This leg stands at a front corner of a desktop machine's frame and joins two bars there. We need 3,000 a year, and the same piece should serve left and right.

Heights are from the desk; sideways sizes are from the leg's middle. The ends of a side rail and the face of a front crossbar lie in one upright plane. Both bars are 20 mm square with their centres 34 mm up. The rail offers an M5 thread 10 mm to one side, the crossbar an M5 slot nut 10 mm to the other. A rubber foot, 14 mm across and 6 high, stands 10 mm behind that plane, on the middle, and takes an M3 screw from below. A belt's loose end, which lies still, leaves the rail's top slot with its underside 39.1 mm up and must pass over the leg.

Someone leaning on this corner puts 220 N on the foot. Indoor use.

Two screws in one plane and a foot behind it make an angle: a plate with one bend, laser-cut from DC01 and powder-coated. The two 5.5 mm holes lie evenly about the middle, 20 mm apart, so one piece fits both corners and also ties rail to crossbar.

The foot's 220 N acts 11.5 mm from the middle of the upright sheet. Where the leg is 20 mm wide, 3 mm steel sees 220 x 11.5 / 30 mm³ = 84 MPa; 2 mm would see about 180, above the 140 MPa that I can count on.

The sole is 20 mm wide and reaches 18 mm back, enough for the 14 mm foot, and its M3 hole is tapped in the sheet. Above it the plate widens to 40 mm to take both screws. The top stops at 39 mm, just under the belt. The powder coat and the screws' 0.25 mm play in their holes can close that 0.1 mm gap; the belt's end then rests on the leg, which does no harm as it doesn't run.

The model, in build123d:

```python
"""Front leg."""

from build123d import *

PROFILE = 20
HALF = PROFILE / 2
CLEAR = {2: 2.4, 2.5: 2.9, 3: 3.4, 4: 4.5, 5: 5.5}  # clearance holes, ISO 273
RAIL_Z = 34  # the centres of both bars, from the desk
RAIL_TOP = RAIL_Z + HALF
LEG_T, LEG_R = 3, 2
LEG_W = 40
LEG_TOP, LEG_WAIST = 39, 24
LEG_SOLE_W, LEG_REACH = 20, 18
LEG_TAB = (1, 20)  # sides of an optional top tab, from the leg's middle; this leg has none
LEG_CORNER = 3
FOOT_H = 6
Y = Vector(0, 1, 0)
Z = Vector(0, 0, 1)


def facing_front(y):
    """A sketch plane at that y, with x to the right and z up; it extrudes toward the front."""
    return Plane.XZ.offset(-y)


def outline(points):
    """A face through corners (x, y), or (x, y, radius) where they are rounded."""
    with BuildSketch() as shape:
        with BuildLine():
            Polyline([p[:2] for p in points], close=True)
        make_face()
        for x, y, radius in (p for p in points if len(p) == 3):
            fillet(shape.vertices().sort_by_distance((x, y, 0))[0], radius)
    face = shape.face()
    return face if face.normal_at().Z > 0 else -face


def span(x0, x1, y0, y1):
    return outline([(x0, y0), (x1, y0), (x1, y1), (x0, y1)])


def flange(root, toward, fold, width, reach, t, r):
    """A right-angle flange. root: the middle of the line where the bend leaves the sheet's inner face; reach: from that face."""
    with BuildPart() as piece:
        with BuildSketch(Plane(Vector(root), toward, toward.cross(fold))):
            with Locations((0, r)):
                Circle(r + t)
                Circle(r, mode=Mode.SUBTRACT)
            add(span(0, r + t, -t, r), mode=Mode.INTERSECT)
            add(span(r, r + t, r, reach))
        extrude(amount=width / 2, both=True)
    return piece.part


def hole(origin, into, d, depth):
    """A plain bore, to subtract."""
    return Solid.make_cylinder(d / 2, depth, Plane(Vector(origin), z_dir=into))


SOLE_ROOT, TAB_ROOT = FOOT_H + LEG_T + LEG_R, RAIL_TOP - LEG_T - LEG_R


def leg_face(tab):
    """The leg's upright face, above the sole's bend."""
    half, sole = LEG_W / 2, LEG_SOLE_W / 2
    relief = [(LEG_TAB[0], TAB_ROOT - LEG_T / 2, 1), (LEG_TAB[0] - LEG_T, TAB_ROOT - LEG_T / 2, 1), (LEG_TAB[0] - LEG_T, LEG_TOP)]
    top = [(LEG_TAB[1], TAB_ROOT), (LEG_TAB[0], TAB_ROOT), *relief] if tab else [(half, LEG_TOP, LEG_CORNER)]
    with BuildSketch() as face:
        add(outline([(-sole, SOLE_ROOT), (sole, SOLE_ROOT), (sole, SOLE_ROOT + LEG_T), (half, LEG_WAIST, LEG_CORNER), *top,
                     (-half, LEG_TOP, LEG_CORNER), (-half, LEG_WAIST, LEG_CORNER), (-sole, SOLE_ROOT + LEG_T)]))
        with Locations([(x, RAIL_Z) for x in ((-HALF,) if tab else (-HALF, HALF))]):
            Circle(CLEAR[5] / 2, mode=Mode.SUBTRACT)
    return face.face()


tab = False

with BuildPart() as piece:
    with BuildSketch(facing_front(0)):
        add(leg_face(tab))
    extrude(amount=LEG_T)
    add(flange((0, 0, SOLE_ROOT), -Z, Y, LEG_SOLE_W, LEG_REACH, LEG_T, LEG_R))
    add(hole((0, HALF, FOOT_H), Z, 3, LEG_T), mode=Mode.SUBTRACT)
    if tab:
        add(flange((sum(LEG_TAB) / 2, 0, TAB_ROOT), Z, Y, LEG_TAB[1] - LEG_TAB[0], LEG_REACH, LEG_T, LEG_R))
        add(hole((HALF, HALF, RAIL_TOP), -Z, 4, LEG_T), mode=Mode.SUBTRACT)

result = piece.part
```
